Needed 200,000 times a year, this is the part of a corkscrew that screws into a cork and pulls it out. It hangs from a zinc handle that is cast round its upper end: taking the handle's lower end as datum, a boss 5.4 mm across leads up to a collar 10.6 mm across between 8.3 and 14.3 mm, and the point must lie 60 mm below. Corks are 38 to 49 mm long and squeezed into an 18.5 mm neck; the part must pass a 10.9 mm bore at assembly, and carry 400 N of pull, 600 N in misuse, and 1 N m of torque, in wine and damp.

An open helix grips the cork without boring it out. I use 3 mm C45 wire, 9 mm outside with a 10 mm lead, which leaves a 3 mm open middle and passes the bore.

So tight a coil is formed soft, then hardened and tempered to about 38 HRC. At 400 N its inner skin sees 2.06 × 16 × 400 × 3 / (π × 3³) = 466 MPa in shear, against a yield near 600. At 600 N it reaches 699 MPa, so slight local yielding is likely there and samples need a pull test.

The straight shank leaves 1.2 mm of zinc round it in the boss. Its top is flattened to 5.9 × 1.2 mm inside the collar. The flat's overhang of about 3.6 mm² carries 600 N at about 170 MPa on the zinc, and also takes the torque.

Three ground flats form the point. They meet 0.7 mm below the wire's upper skin, which leaves a stout tip. The chrome goes on with the handle's.

The model, in FreeCAD:

```python
"""Worm. Origin on the axis, level with the point, z up; the handle's lower end lies at z = 60."""

from math import cos, pi, radians, sin

import FreeCAD as App
import Part
from FreeCAD import Vector

wire_d, worm_d, lead = 3, 9, 10
coil_r = (worm_d - wire_d) / 2
shank_end = 44.5
lead_points = [(1.5, 0.2, 38.7), (2.2, -0.5, 35), (1.3, -1.9, 32.3), (-0.9, -3, 30)]  # from the shank into the helix
point_at, coil_angle = -150, 1050  # where the point lies round the axis, and the degrees of helix above it
point_rise, point_stock = 1, 20  # it lies so far above the wire's centre, and so many degrees from the sheared end
point_flats = [(0, 19), (-140, 60), (150, 55)]  # the way that each faces round the axis, and its slope
shank_top, tang_l = 73, 2.5
tang_w, tang_t, tang_run = 1.96 * wire_d, 0.4 * wire_d, 1.2 * wire_d


def polar(r, angle):
    return r * cos(radians(angle)), r * sin(radians(angle))


def coil(angle):
    """The wire's centre and its downward heading, so many degrees up the right-handed helix from the point."""
    x, y = polar(coil_r, point_at + angle)
    return Vector(x, y, lead * angle / 360 - point_rise), Vector(y, -x, -lead / (2 * pi)).normalize()


def point_flat(way, slope):
    """A plane in which the point is ground. It touches the last turn only, from below and outside."""
    origin = Vector(*polar(coil_r, point_at), 0)
    normal = Vector(*polar(-sin(radians(slope)), way), cos(radians(slope)))
    return origin, normal


def lead_in():
    """The wire's centre line from the shank into the helix."""
    centre, heading = coil(coil_angle)
    curve = Part.BSplineCurve()
    curve.interpolate(
        Points=[Vector(0, 0, shank_end), *[Vector(*p) for p in lead_points], centre],
        InitialTangent=Vector(0, 0, -1),
        FinalTangent=heading,
    )
    return Part.Wire(curve.toShape())


def wire_section(centre, normal):
    return Part.Wire(Part.makeCircle(wire_d / 2, centre, normal))


def rounded_rect(w, t, r, z):
    """The outline of a rectangle with rounded corners, centred on the axis."""
    x, y = w / 2 - r, t / 2 - r
    arcs = [
        Part.makeCircle(r, Vector(cx, cy, z), Vector(0, 0, 1), start, start + 90)
        for cx, cy, start in [(x, y, 0), (-x, y, 90), (-x, -y, 180), (x, -y, 270)]
    ]
    edges = []
    for arc, following in zip(arcs, arcs[1:] + arcs[:1]):
        edges += [arc, Part.makeLine(arc.Vertexes[1].Point, following.Vertexes[0].Point)]
    return Part.Wire(edges)


def worm_shank():
    """The straight wire. Its flattened tang is cast into the handle's collar, against pull and twist."""
    round_end = shank_top - tang_l - tang_run
    wire = rounded_rect(wire_d - 0.04, wire_d - 0.04, wire_d / 2 - 0.05, round_end)
    tang = rounded_rect(tang_w, tang_t, 0.05, shank_top - tang_l)
    return (
        Part.makeLoft([wire, tang], True)
        .fuse(Part.Face(tang).extrude(Vector(0, 0, tang_l)))
        .fuse(Part.makeCylinder(wire_d / 2, round_end - shank_end, Vector(0, 0, shank_end)))
    )


worm = worm_shank().fuse(
    lead_in().makePipeShell([wire_section(Vector(0, 0, shank_end), Vector(0, 0, 1))], True, False)
)

# helix
end, heading = coil(-point_stock)
turns = Part.makeHelix(lead, lead * (coil_angle + point_stock) / 360, coil_r)
turns.Placement = App.Placement(
    Vector(0, 0, end.z), App.Rotation(Vector(0, 0, 1), point_at - point_stock)
)
worm = worm.fuse(Part.Wire(turns.Edges).makePipeShell([wire_section(end, heading)], True, True))
for flat in point_flats:
    origin, normal = point_flat(*flat)
    worm = worm.cut(Part.makeCylinder(20, 30, origin, normal * -1))

result = worm
Part.show(result)
```
